The battery leaves the robot downward, through an opening in the belly 360 mm wide and 442 mm long. This part closes the opening and brings the 22 kg pack with it.

The pack's foot is 352 × 380 mm and 3 mm thick, centred 18 mm ahead of the opening's centre. It has six 7 mm holes, at 167 mm to each side and at 0 and ±170 mm lengthwise; threaded studs will be welded on for them. Expect jolts of 5 g, landings on stair edges, and wading to 150 mm. A foam gasket, 2 mm free and 1.4 mm when squeezed, lies between you and the belly.

The belly is flat over 424 mm of width, and for 264 mm ahead of the opening's centre. Its M6 threads will follow your pattern; their heads are 13 mm across. One per robot, 60 a year.

Water stands against this part, so it is one flat plate without a hole inside the gasket line. The battery's studs are welded to its face instead of passing through.

The plate is 414 × 508 mm, which overlaps the opening by 27 mm at the sides and 33 mm at the ends. Eighteen 7 mm holes follow the edge, 13 mm in, at a pitch of about 97 mm, so the gasket is pressed evenly. Between the opening and the 13 mm thread heads about 7 mm of foam stays unbroken.

At 5 g each stud pulls with 22 × 9.81 × 5 / 6 = 180 N, 27 mm inside the screw line. On a 96 mm strip of 3.04 mm plate that is 33 MPa. The steel is S355 because this is the lowest skin and lands on stair edges.

It is laser-cut with 13 mm corners, and powder-coated once the studs are on.

The part in build123d (millimetres):

```python
"""Battery tray. x: to the robot's left, y: to its rear, z: up from the plate's underside. The opening's centre is at x = 0, y = -140."""

from build123d import *

BELLY_T = 3.04
BULKHEAD_Y = (-365, 85)
WELL_Y = sum(BULKHEAD_Y) / 2
TRAY = (414, 508)
TRAY_SCREW = (194, 241)
TRAY_SCREWS = [(TRAY_SCREW[0] * i / 2, WELL_Y + TRAY_SCREW[1] * (k / 2.5 - 1)) for i in range(-2, 3) for k in range(6)
               if abs(i) == 2 or k in (0, 5)]
ADD, CUT = Mode.ADD, Mode.SUBTRACT
MIDDLE = ((0, 0),)


def pad(sketch, z0, z1, on=Plane.XY, mode=ADD):
    extrude(on.offset(z0) * sketch, z1 - z0, dir=on.z_dir, mode=mode)


def rod(d, z0, z1, spots=MIDDLE, on=Plane.XY, mode=ADD):
    with BuildSketch() as circles:
        with Locations(*spots):
            Circle(d / 2)
    pad(circles.sketch, z0, z1, on, mode)


def holes(d, z0, z1, spots=MIDDLE, on=Plane.XY):
    rod(d, z0, z1, spots, on, CUT)


def block(w, h, z0, z1, spots=MIDDLE, r=0, on=Plane.XY, mode=ADD):
    with BuildSketch() as outline:
        with Locations(*spots):
            RectangleRounded(w, h, r) if r else Rectangle(w, h)
    pad(outline.sketch, z0, z1, on, mode)


with BuildPart() as tray:
    block(*TRAY, 0, BELLY_T, [(0, WELL_Y)], 13)
    holes(7, 0, BELLY_T, TRAY_SCREWS)

result = tray.part
```
